Inside a running robot's trunk, one level has to carry the electronics and tie the walls together. Datum: the trunk's middle, x forward, y left.
- Fits between side walls 224 mm apart; front and rear panels lie at x = ±88. Walls have holes for M4 screws at x = ±24 and ±70, panels at y = ±28 and ±84, all 4 mm above the underside.
- Below hangs a computer of 0.6 kg, with M4 threads at x = −14 and 66, y = ±45.
- Above, on spacers, stands a power board, with holes for M3 screws at x = −10 and 70, y = 0 and ±95.
- Cables pass from floor to lid behind the computer.
- Landings shake it at three times gravity.
- Two are needed a year. Every gram here is carried at chest height.

The two units' fixings nearly line up: x = −14 and −10 at the back, 66 and 70 in front. So the shelf can be a frame, with one bar under each pair of rows and open windows between.

I mill it from 6061 plate, 8 mm thick, since the edges need M4 threads and this leaves 2 mm of metal on either side. The loads are small: 0.6 kg at three times gravity is 18 N, so the stronger alloy isn't needed.

The rear window, 48 × 184 mm, lets the cables through. The front one, 60 × 184 mm, only saves weight. Together they take out about 0.43 of the plate's 0.85 kg. What remains is a closed frame with bars of 16, 22 and 30 mm and ends of 20 mm, which still ties all four walls. Corners of 9 mm radius suit a stout cutter. The sixteen edge threads are 10 mm deep and tapped in a jig.

The part in FreeCAD (millimetres):

```python
"""Torso shelf. Carries the power board above and the computer below"""

import FreeCAD as App
import Part
from FreeCAD import Vector

OUT = Vector(0, 1, 0)
IN = Vector(0, -1, 0)
UP = Vector(0, 0, 1)
PITCH = {3: 0.5, 4: 0.7, 5: 0.8, 6: 1, 8: 1.25, 10: 1.5, 18: 0.5}
CLEAR = {3: 3.4, 4: 4.5, 5: 5.5, 6: 6.6, 8: 9, 10: 11}
TORSO_DEPTH = 176
TORSO_WIDTH = 240
FRAME_T = 8
EDGE_THREAD = 10
TORSO_INSIDE = TORSO_WIDTH - 2 * FRAME_T
DECK_SCREW_X = (-70, -24, 24, 70)
PANEL_SCREW_Y = (-84, -28, 28, 84)
COMPUTER_X = 26
POWER_BOARD = (90, 200)
POWER_BOARD_X = 30


def drill(part, mouths, diameter, depth):
    """Each mouth is a point on a face and the direction out of the material."""
    return part.cut([Part.makeCylinder(diameter / 2, depth, at, -out) for at, out in mouths])


def tap_blind(part, mouths, size, depth):
    """A blind thread, drilled three pitches deeper."""
    part = drill(part, mouths, size, depth)
    return drill(part, mouths, size - PITCH[size], depth + 3 * PITCH[size])


def on_flank(points, y):
    """Mouths at side-view points on the face at y, looking away from the trunk's middle."""
    return [(Vector(x, y, z), OUT if y > 0 else IN) for x, z in points]


COMPUTER_SCREWS = [(COMPUTER_X + x, y) for x in (-40, 40) for y in (-45, 45)]
POWER_SCREWS = [(x * (POWER_BOARD[0] / 2 - 5), y * (POWER_BOARD[1] / 2 - 5)) for x in (-1, 1) for y in (-1, 0, 1)]


def on_deck(points, z, out=UP):
    return [(Vector(x, y, z), out) for x, y in points]


def deck_edge_holes(thickness):
    sides = [m for way in (-1, 1) for m in on_flank([(x, thickness / 2) for x in DECK_SCREW_X], way * TORSO_INSIDE / 2)]
    return sides + [(Vector(way * TORSO_DEPTH / 2, y, thickness / 2), Vector(way, 0, 0)) for way in (-1, 1) for y in PANEL_SCREW_Y]


def deck(thickness):
    """Floor, shelf or lid: a plate with tapped holes in all four edges."""
    plate = Part.makeBox(TORSO_DEPTH, TORSO_INSIDE, thickness, Vector(-TORSO_DEPTH / 2, -TORSO_INSIDE / 2, 0))
    return tap_blind(plate, deck_edge_holes(thickness), 4, EDGE_THREAD)


def window(x, width, length, radius):
    """A block with rounded upright edges, centred on (x, 0)."""
    block = Part.makeBox(width, length, FRAME_T, Vector(x - width / 2, -length / 2, 0))
    upright = [e for e in block.Edges if e.BoundBox.ZLength > FRAME_T / 2]
    return block.makeFillet(radius, upright)


shelf = deck(FRAME_T)
shelf = shelf.cut([window(-48, 48, 184, 9), window(COMPUTER_X + 2, 60, 184, 9)])
shelf = drill(shelf, on_deck(COMPUTER_SCREWS, FRAME_T), CLEAR[4], FRAME_T)
shelf = drill(shelf, on_deck([(POWER_BOARD_X + x, y) for x, y in POWER_SCREWS], FRAME_T), 3, FRAME_T)

result = shelf
Part.show(result)
```
